Finished sheets, A4 (210 mm long in the direction of travel) and A3 (420 mm), leave a printer's left side and must collect in a tidy stack of up to 500, a load of up to 50 N. Measure outward from the body's left face and up from a flat seat that carries the bin. The seat runs from 46 to 180 out and takes two 3.5 mm tapping screws at 85 out, 103 each side of the paper's middle. Sheets come out 220 up, through a housing that stands 45 out and whose mouth is open to the stack. Fixed wings stand 153 each side of the middle. Two removable end stops, 3 mm thick, each plug in by two tabs 60 wide and 18 long, centred 45 off the middle. The bin may reach 500 out. Yearly need: 12,000.

Sheets should slide to a stop by themselves, so the floor slopes: 39 degrees at the top and 44 further out, steeper than paper needs to slide on plastic. I mould it in ABS with walls of about 3 mm, 304 mm wide and reaching 372 mm out.

The stops' faces stand 197 and 357 mm out. From there an A4 or an A3 sheet lies up the slope and ends just inside the housing's mouth. The sockets are upright, so they draw with the rest of the mould and need no slides. Five ribs, 1.5 mm high, carry the sheets and run between and beside the sockets.

The underside is cut to sit on the seat, and the two screw heads lie deep in wells below the paper. If all 50 N hangs on the tip, 192 mm beyond the seat's edge, the screws 95 mm behind that edge hold about 50 N each.

CAD program (FreeCAD, mm):

```python
"""Output bin. The body's left face is y = 0, and outward is -Y. The seat is at z = 600, and the paper's middle at x = -295."""

import FreeCAD as App
import Part
from FreeCAD import Vector
from math import atan2, cos, pi, radians, sin, tan

WALL, THICK_WALL, DRAFT, DEEP_DRAFT = 2.5, 3, 1, 0.6
CLEAR = 4.5
WELL = 9
PAPER_X = -295
BIN_X, BIN_HALF, BIN_TIP, BIN_TIP_HALF, BIN_BASE, BIN_SEAT = PAPER_X, 152, -372, 144, 435, 600
BIN_CORNER = 30
BIN_SLOPE = [(-380, 437), (-196, 617), (-40, 742)]
BIN_RIBS = (-122, -84, 0, 84, 122)
RIB_H = 1.5
STOP_Y = (-200, -360)
STOP = (184, 96, 3)
STOP_TAB = (45, 60, 18)
SUPPORT_Z = 520
SUPPORT_BACK = -46
BIN_SCREWS = [(BIN_X + u, -85) for u in (-103, 103)]


def across(x, corners):
    """A side profile in (y, z), extruded over x."""
    points = [Vector(x[0], y, z) for y, z in corners]
    return Part.Face(Part.makePolygon(points + points[:1])).extrude(Vector(x[1] - x[0], 0, 0))


def wells(points, seat, mouth, wall, d=WELL):
    """Recesses for screw heads, or with wall their outsides."""
    h = mouth + 1 - (seat - wall)
    r = d / 2 + wall
    return [Part.makeCone(r, r + h * tan(radians(DEEP_DRAFT)), h, Vector(x, y, seat - wall)) for x, y in points]


def holes(points, z, d=CLEAR):
    return [Part.makeCylinder(d / 2, z[1] - z[0], Vector(x, y, z[0])) for x, y in points]


def slope(line, y):
    (y0, z0), (y1, z1) = next(pair for pair in zip(line, line[1:]) if y <= pair[1][0])
    return z0 + (z1 - z0) * (y - y0) / (y1 - y0)


def below(line, drop=0, x=(-700, 0)):
    """All that lies under a line in (y, z)."""
    return across(x, [(y, z - drop) for y, z in line] + [(line[-1][0], 0), (line[0][0], 0)])


def stop_foot(y):
    return round(slope(BIN_SLOPE, y + STOP[2]) + RIB_H + 0.5)


def rectangle(x, y, z, length, width):
    """A level rectangle about its centre."""
    corners = [(-1, -1), (1, -1), (1, 1), (-1, 1), (-1, -1)]
    return Part.makePolygon([Vector(x + i * length / 2, y + j * width / 2, z) for i, j in corners])


def socket(x, y, w):
    """Pocket for a tab of the paper stop, or with w its outside, rounded at the foot."""
    top = stop_foot(y) + 5
    depth = STOP_TAB[2] + 5 + w
    length, width = STOP_TAB[1] + 1.4 + 2 * w, STOP[2] + 1.2 + 2 * w
    narrowing = 2 * depth * tan(radians(DRAFT))
    middle = y + STOP[2] / 2
    body = Part.makeLoft([
        rectangle(x, middle, top - depth, length - narrowing, width - narrowing),
        rectangle(x, middle, top, length, width),
    ], True, True)
    if w:
        foot = min(body.Faces, key=lambda face: face.CenterOfMass.z)
        body = body.makeFillet(w, foot.Edges)
    return body


def bin_plan(z, inset):
    """The outline of the bin at height z, moved in by inset, with the corners at the tip rounded."""
    lean = atan2(BIN_HALF - BIN_TIP_HALF, STOP_Y[0] - BIN_TIP)
    r = BIN_CORNER - inset
    centre_u = BIN_TIP_HALF - BIN_CORNER * tan((pi / 2 - lean) / 2)
    centre_y = BIN_TIP + BIN_CORNER
    side = [
        (BIN_HALF - inset, SUPPORT_BACK - 3 - inset),
        (BIN_HALF - inset, STOP_Y[0] + inset * tan(lean / 2)),
    ]
    side += [(centre_u + r * cos(a), centre_y - r * sin(a)) for a in (lean, (lean + pi / 2) / 2, pi / 2)]
    p = [Vector(BIN_X + s * u, y, z) for s in (1, -1) for u, y in side[::s]]
    return Part.Wire([
        Part.LineSegment(p[0], p[1]).toShape(),
        Part.LineSegment(p[1], p[2]).toShape(),
        Part.Arc(p[2], p[3], p[4]).toShape(),
        Part.LineSegment(p[4], p[5]).toShape(),
        Part.Arc(p[5], p[6], p[7]).toShape(),
        Part.LineSegment(p[7], p[8]).toShape(),
        Part.LineSegment(p[8], p[9]).toShape(),
        Part.LineSegment(p[9], p[0]).toShape(),
    ])


def bin_form(w):
    """The outside of the bin, or with w the room inside a wall of that thickness."""
    h = 760 - BIN_BASE - w
    tray = Part.makeLoft([
        bin_plan(BIN_BASE, w),
        bin_plan(BIN_BASE + h, w + h * tan(radians(DEEP_DRAFT))),
    ], True, True)
    tray = tray.common(below(BIN_SLOPE, 1.35 * w))
    for y in STOP_Y:
        for s in (-1, 1):
            tray = tray.cut(socket(BIN_X + s * STOP_TAB[0], y, w))
    return tray.cut(wells(BIN_SCREWS, BIN_SEAT + THICK_WALL, 730, w))


crest = [(y, slope(BIN_SLOPE, y)) for y in (BIN_TIP + 22, BIN_SLOPE[1][0], -62)]
rib = [(y, z + RIB_H) for y, z in crest] + [(y, z - 1) for y, z in crest[::-1]]

result = bin_form(0).cut(bin_form(THICK_WALL))
for u in BIN_RIBS:
    result = result.fuse(across((BIN_X + u - 1, BIN_X + u + 1), rib))
result = result.cut(below([(-340, BIN_BASE), (-245, SUPPORT_Z + 5), (-186, SUPPORT_Z + 5), (-184, BIN_SEAT),
                           (-66, BIN_SEAT), (-54, 740), (-40, 740)]))
result = result.cut(holes(BIN_SCREWS, (BIN_SEAT, BIN_SEAT + WALL)))
result = result.cut(holes(BIN_SCREWS, (BIN_SEAT + WALL, BIN_SEAT + THICK_WALL), WELL))
result = result.removeSplitter()
Part.show(result)
```
